This is the moving front skin of a round floor robot, radius 170. Datum: robot centre, y ahead, z up from the floor. It moves 4 mm rearward and yaws 0.8 degrees.

- Body behind it: rim of radius 160, its edge at z 80.3. Under the rim a ledge reaches radius 162.2, z 75.9 to 77.9. The body's side walls end at y −5 and slant 45 degrees forward going in.
- Below: a strip closes it at z 24. Six 5 mm screw bosses end at z 31, on radius 160, at 25, 47 and 80 degrees either side of ahead; 2.2 mm screws enter from above.
- Return arms: 4 mm tips at x ±76, y 142, z 41 to 45.5, pushing forward 0.9 N each.
- Sensor pane: fills a round-ended opening 180 × 14 at z 57.

Owners may lift the whole robot, 34 N, by this piece. We need 60,000 a year in gloss black.

The bumper takes knocks and shows, so it is gloss ABS, injection moulded with a 2.3 mm wall. A slide drawn rearward forms the pane's opening and the inside.

Its top flange starts at radius 164, 4 mm ahead of the rim, which is the travel. The ends stand at y 6, well clear of the body's side walls.

Lifting would otherwise pull the skin upward off the body. Five ribs reach in to radius 159.5, 0.2 mm below the ledge, and hook under it. If the shortest, about 48 mm long and 1.6 mm thick, takes all 34 N at its tip, 7.5 mm from the wall, it sees 255/20.5 = 12 MPa. The ribs are interrupted above the screw ears, so a driver can reach down.

Six ears, 2 mm thick, sit on the strip's bosses. Two flat pads, square to the travel, face the arm tips, so a tip can slide across without pushing the bumper sideways.

The part in FreeCAD (millimetres):

```python
"""Bumper."""

import math
import FreeCAD as App
import Part
from FreeCAD import Vector

THIN = 2  # small mouldings and covers
DRAFT = 0.7
PLAY = 0.2  # running play of moulded pieces
SMALL_HOLE = 2.5
SMALL_BOSS = 5
RADIUS, HEIGHT = 170, 83
SHOULDER_Z, SHOULDER_R = 80.5, 4.5  # rounded edge of shell and bumper
SIDE_LEAN = 0.7  # the side wall stands in by this much at the shoulder
SKIRT_Z = 22  # lower edge of the side wall, clear of a 20 mm sill
LEDGE_Z = 77.9
BUMPER_IN, BUMPER_END_Y, BUMPER_END_ANGLE = 164, 6, 26
BUMPER_WALL = 2.3
STRIP_TOP = SKIRT_Z + THIN
EAR_R, EAR_ANGLES, EAR_Z = 160, (25, 47, 80), 31  # screws between strip and bumper
WINDOW_W = 180
WINDOW_H = 14
WINDOW_Z = 57
HOOK_R, HOOK_T, HOOK_XS = 159.5, 1.6, ((-62, 62), (73, 112), (-112, -73), (122, 152), (-152, -122))  # ribs under the shell's ledge
FEELER_PIVOT = (48, 126)
FEELER_Z = 42
FEELER_T = 2.5
FEELER_TIP = (28, 16)
FEELER_TIP_D = 4
PUSH_PAD_X, PUSH_PAD_T = (72, 84), 1.5  # what the arms' tips bear on, square to the travel


def tan(angle):
    return math.tan(math.radians(angle))


def bumper_inside(z):
    return RADIUS - BUMPER_WALL - SIDE_LEAN * (z - STRIP_TOP) / (SHOULDER_Z - SHOULDER_R - STRIP_TOP)


def ring(section):
    """Revolves a section of (radius, z) corners about z; a third number rounds the corner."""
    corners = [Vector(p[0], 0, p[1]) for p in section]
    count = len(corners)
    edges, last = [], corners[0]  # the first corner is a sharp one
    for k in range(1, count + 1):
        corner = corners[k % count]
        rounding = section[k % count][2:]
        if rounding:
            r = rounding[0]
            back = (corners[k - 1] - corner).normalize()
            ahead = (corners[(k + 1) % count] - corner).normalize()
            half = back.getAngle(ahead) / 2
            start = corner + back * (r / math.tan(half))
            end = corner + ahead * (r / math.tan(half))
            middle = corner + (back + ahead).normalize() * (r / math.sin(half) - r)
            edges.append(Part.LineSegment(last, start).toShape())
            edges.append(Part.Arc(start, middle, end).toShape())
            last = end
        else:
            edges.append(Part.LineSegment(last, corner).toShape())
            last = corner
    return Part.Face(Part.Wire(edges)).revolve(Vector(0, 0, 0), Vector(0, 0, 1), 360)


def ahead_of(y, angle):
    """All that lies in front of two slanted lines that cross the rim at y."""
    inner, outer = (RADIUS - 20, y + 20 * tan(angle)), (RADIUS + 10, y - 10 * tan(angle))
    points = [inner, outer, (outer[0], outer[0]), (-outer[0], outer[0]), (-outer[0], outer[1]), (-inner[0], inner[1]), inner]
    region = Part.Face(Part.makePolygon([Vector(px, py, STRIP_TOP) for px, py in points]))
    # the ends lean in by the draft on the way up
    rise = HEIGHT - STRIP_TOP
    return region.extrude(Vector(0, rise * tan(DRAFT) / math.cos(math.radians(angle)), rise))


def window():
    r = WINDOW_H / 2
    x = WINDOW_W / 2 - r
    low, high = WINDOW_Z - r, WINDOW_Z + r
    outline = Part.Wire([
        Part.LineSegment(Vector(-x, 0, low), Vector(x, 0, low)).toShape(),
        Part.Arc(Vector(x, 0, low), Vector(x + r, 0, WINDOW_Z), Vector(x, 0, high)).toShape(),
        Part.LineSegment(Vector(x, 0, high), Vector(-x, 0, high)).toShape(),
        Part.Arc(Vector(-x, 0, high), Vector(-x - r, 0, WINDOW_Z), Vector(-x, 0, low)).toShape(),
    ])
    return Part.Face(outline).extrude(Vector(0, RADIUS + 1, 0))


def bumper_ear(reach):
    """An ear along x, with its screw hole; it ends within the wall."""
    r = SMALL_BOSS / 2 + 0.5
    a, b = Vector(EAR_R, -r, EAR_Z), Vector(reach, -r, EAR_Z)
    c, d = Vector(reach, r, EAR_Z), Vector(EAR_R, r, EAR_Z)
    outline = Part.Wire([
        Part.LineSegment(a, b).toShape(),
        Part.LineSegment(b, c).toShape(),
        Part.LineSegment(c, d).toShape(),
        Part.Arc(d, Vector(EAR_R - r, 0, EAR_Z), a).toShape(),
    ])
    ear = Part.Face(outline).extrude(Vector(0, 0, THIN))
    return ear.cut(Part.makeCylinder(SMALL_HOLE / 2, THIN + 2, Vector(EAR_R, 0, EAR_Z - 1)))


mid_wall = RADIUS - BUMPER_WALL / 2
ear = bumper_ear(mid_wall)
ears = [ear.rotated(Vector(0, 0, 0), Vector(0, 0, 1), 90 - s * a) for s in (1, -1) for a in EAR_ANGLES]

under = SHOULDER_Z - BUMPER_WALL + 0.1
wall = ring([(BUMPER_IN, under + 0.2), (BUMPER_IN, SHOULDER_Z), (RADIUS - SIDE_LEAN - 0.05, SHOULDER_Z, SHOULDER_R), (RADIUS, STRIP_TOP),
             (bumper_inside(STRIP_TOP), STRIP_TOP), (bumper_inside(under), under, 1.5)])

# ribs that bear under the shell's ledge when the robot is lifted by its bumper
top, root = LEDGE_Z - THIN - PLAY, bumper_inside(LEDGE_Z) + 0.5
rib = ring([(HOOK_R, top), (root, top), (root, top - HOOK_T), (HOOK_R, top - HOOK_T + 0.3)])
hooks = [rib.common(Part.makeBox(x1 - x0, RADIUS, HEIGHT - EAR_Z, Vector(x0, 0, EAR_Z))) for x0, x1 in HOOK_XS]

# pads for the arms
low = FEELER_Z + (FEELER_T - PUSH_PAD_T) / 2
pad_y = FEELER_PIVOT[1] + FEELER_TIP[1] + FEELER_TIP_D / 2
within = Part.makeCylinder(mid_wall, HEIGHT - EAR_Z, Vector(0, 0, EAR_Z))
pads = []
for x in (PUSH_PAD_X[0], -PUSH_PAD_X[1]):
    pad = Part.makeBox(PUSH_PAD_X[1] - PUSH_PAD_X[0], RADIUS - pad_y, PUSH_PAD_T, Vector(x, pad_y, low))
    pads.append(pad.common(within))

bumper = wall.fuse(ears + hooks + pads).removeSplitter()
bumper = bumper.common(ahead_of(BUMPER_END_Y, BUMPER_END_ANGLE))
bumper = bumper.cut(window()).removeSplitter()

result = bumper
Part.show(result)
```
